A 43.4 kg crop-spraying drone stands on two of these, one on each side, and each must survive half of a 3 g landing, about 640 N, and keep the drone upright on a 15° slope with its centre of mass at most 552 mm up. From the drone's centre and the ground, it plugs into two level sockets of 16.3 mm bore, 513 mm up and 108 mm fore and aft, which end 80 mm out and have M4 cross bolts at 45 mm; a hose crosses the front socket within 6 mm of the centre. The tank reaches 186 mm out at a height of 297 mm and hangs on a cross member to be welded in at 284 mm, folded arms hang from 340 mm outward, except for a spray nozzle that reaches in across the middle of the frame 60 to 150 mm up, and 600 frames are needed a year.

One bent tube makes both legs and the runner between them, so there is no joint at ground level. It is 16 mm 6061 tube with a 3 mm wall and four bends of 40 mm radius.

The legs lean outward by 19.5°. They pass the tank and put the runner 303 mm out, 311 mm over its surface, inside the hanging arms. Its straight part reaches 230 mm fore and aft. The drone tips only beyond atan(230 / 552) = 22.6°, so 15° is safe.

The highest stress lies where the cross member is welded on. It is estimated at 44 MPa per g, so 132 MPa at 3 g, and needs a drop test. Welding would soften hardened tube there. The tube is therefore bent soft, in the T4 temper, and aged to T6 only after welding, then powder coated.

The ends stop 8 mm from the centre, clear of the hose, and are drilled 4.5 mm for the cross bolts.

The model, in CadQuery:

```python
"""Leg frame."""

import math
import cadquery as cq

ARM_Z = 552
CLEAR = {2.5: 2.9, 3: 3.4, 4: 4.5, 5: 5.5, 6: 6.6}
FRAME_HALF = 22  # from the arms' axis down to the drone's floor plate, which the sockets hang under
BOTTOM_T = 2.5
LEG_D, LEG_WALL, LEG_BEND_R, LEG_SPLAY = 16, 3, 40, 19.5  # the wall bears 44 MPa a g at the rung, whose welds are aged with the frame
SOCKET_DROP = 14.5
LEG_BOLT_X = 45
LEG_END_X = 8
HIP_X, HIP_Y, FOOT_Y = 124, 108, 285
HIP_Z = ARM_Z - FRAME_HALF - BOTTOM_T - SOCKET_DROP
FOOT_X = HIP_X + (HIP_Z - LEG_D / 2) * math.tan(math.radians(LEG_SPLAY))
LEG_PATH = [(x, side * y, z) for side in (-1, 1) for x, y, z in [(LEG_END_X, HIP_Y, HIP_Z), (HIP_X, HIP_Y, HIP_Z), (FOOT_X, FOOT_Y, LEG_D / 2)][::-side]]


def bent_path(points, radius):
    """Joins points by straight lines, with an arc of the radius at each corner."""
    points = [cq.Vector(*p) for p in points]
    edges = []
    start = points[0]
    for before, corner, after in zip(points, points[1:], points[2:]):
        u = (corner - before).normalized()
        v = (after - corner).normalized()
        setback = radius * math.tan(u.getAngle(v) / 2)
        arc_start, arc_end = corner - u * setback, corner + v * setback
        edges.append(cq.Edge.makeLine(start, arc_start))
        edges.append(cq.Edge.makeTangentArc(arc_start, u, arc_end))
        start = arc_end
    edges.append(cq.Edge.makeLine(start, points[-1]))
    return cq.Wire.assembleEdges(edges)


leg = (
    cq.Workplane("YZ", origin=LEG_PATH[0])
    .circle(LEG_D / 2)
    .circle(LEG_D / 2 - LEG_WALL)
    .sweep(bent_path(LEG_PATH, LEG_BEND_R), transition="transformed")
)

# one bolt line crosses both legs
leg_holes = (
    cq.Workplane("XZ", origin=(LEG_BOLT_X, 0, HIP_Z))
    .circle(CLEAR[4] / 2)
    .extrude(HIP_Y + LEG_D, both=True)
)

result = leg.cut(leg_holes)
```
